An X-ray image intensifier needs a floating face that stops the machine when it touches a patient. This ring is its body. Datum: the intensifier's front flange, 268 mm across.

The ring must move 15 mm toward the flange and tilt a little. Three shoulder screws hold it, 6 mm in diameter with 10 mm heads, on a 240 mm circle; their heads sit 25 mm in front of the flange. Beside each, 12° to one side, is a spring 10 mm across and 35 mm long when fitted, seated on the flange. At 12° to the other side is a switch, 10.9 mm across and 28 mm long, let in from behind.

In front it carries an anti-scatter grid, 220 × 3 mm, flush. Keep 200 mm clear for the beam. A safety edge 15 mm thick and 32 mm wide goes round the rim, in front of a cover 288 mm across. Switch leads of 2 mm run behind the ring. Wiped daily; 60 a year.

Everything the guard needs has to fit in one light ring, because its weight adds to the touch force. Aluminium 6061 gives about 1.5 kg. It is turned from hollow bar, drilled and counterbored on the mill, and powder-coated with the switch pockets masked: they are only 0.1 mm wider than the switches, and the coat would fill that.

The outside is 256 mm, so with the edge the face measures 286 mm and stays within the cover's outline. The thickness is 32 mm, the width of the edge, and leaves 4 mm of metal in front of the 28 mm switches.

A lip 3 mm high on the back is the end stop. It stands 15 mm off the flange at rest, and when it lands it still leaves room for the 2 mm leads.

The shoulder screws pass 7 mm holes, 1 mm wide, so a push on one side can tilt the ring and still reach a switch. Their heads lie in pockets 25 mm deep and stay below the face at full stroke. Left open in front, these pockets would gather dirt 25 mm down, where no cloth reaches. So an 11 mm plug of soft rubber is pushed into each after the screws are in. It goes only 4 mm deep, because the heads, 4.5 mm high, come within 5.5 mm of the face at full stroke; that leaves 1.5 mm. Its rim, 14 mm across and 1 mm thick, lies on the face between the grid and the ring's edge, and keeps a thumb from pushing the plug down onto the screw. The bore is 208 mm, with a step for the grid.

The model, in FreeCAD:

```python
"""Contact ring. z = 0 lies 25 mm in front of the intensifier's flange, and +z points toward the flange."""

import math
import FreeCAD as App
import Part
from FreeCAD import Vector

CONTACT_RING, CONTACT_BORE, CONTACT_T, CONTACT_SCREWS = 256, 208, 32, 240
FLANGE_Z, CONTACT_STROKE, CONTACT_LIP = 25, 15, (226, 3)  # the lip is the guard's stop, and keeps room for the leads
CONTACT_BACK = FLANGE_Z - CONTACT_STROKE - CONTACT_LIP[1]
CONTACT_FRONT = CONTACT_BACK - CONTACT_T
SHOULDER_SCREW, CONTACT_POCKET = (6, 25, 9.5), 11  # ISO 7379: shoulder, its length, and that of its M5 thread
GUARD_SPRING = dict(wire=0.9, outer=10, active_coils=14, free_length=48, fitted_length=35)
GUARD_SWITCH = (10.9, 28)
GRID_D, GRID_T = 220, 3  # 9 inch field
UP, DOWN = Vector(0, 0, 1), Vector(0, 0, -1)


def bolt_circle(d, count, z, start=0):
    angles = [math.radians(start + 360 * k / count) for k in range(count)]
    return [Vector(d / 2 * math.cos(a), d / 2 * math.sin(a), z) for a in angles]


def drill(shape, places, d, deep, direction=DOWN):
    return shape.cut([Part.makeCylinder(d / 2, deep, place, direction) for place in places])


CONTACT_SPOTS, SPRING_SPOTS, SWITCH_SPOTS = (bolt_circle(CONTACT_SCREWS, 3, CONTACT_BACK, start) for start in (90, 102, 78))  # on the ring's back
FRONT_SPOTS = bolt_circle(CONTACT_SCREWS, 3, CONTACT_FRONT, 90)

outside, bore, grid, lip, stop = CONTACT_RING / 2, CONTACT_BORE / 2, GRID_D / 2 + 0.5, CONTACT_LIP[0] / 2, CONTACT_BACK + CONTACT_LIP[1]
front = Vector(0, 0, CONTACT_FRONT)
ring = Part.makeCylinder(outside, CONTACT_T, front)
ring = ring.fuse(Part.makeCylinder(lip, CONTACT_LIP[1], Vector(0, 0, CONTACT_BACK)))
ring = ring.cut(Part.makeCylinder(bore, stop - CONTACT_FRONT, front))
ring = ring.cut(Part.makeCylinder(grid, GRID_T, front))
ring = drill(ring, CONTACT_SPOTS, SHOULDER_SCREW[0] + 1, CONTACT_T)  # wide, so that the guard can tilt
ring = drill(ring, FRONT_SPOTS, CONTACT_POCKET, FLANGE_Z - SHOULDER_SCREW[1] - CONTACT_FRONT, UP)  # a rubber plug, 4 deep, closes each in front
ring = drill(ring, SPRING_SPOTS, CONTACT_POCKET, GUARD_SPRING["fitted_length"] - FLANGE_Z + CONTACT_BACK)
ring = drill(ring, SWITCH_SPOTS, CONTACT_POCKET, GUARD_SWITCH[1])

result = ring.removeSplitter()
Part.show(result)
```
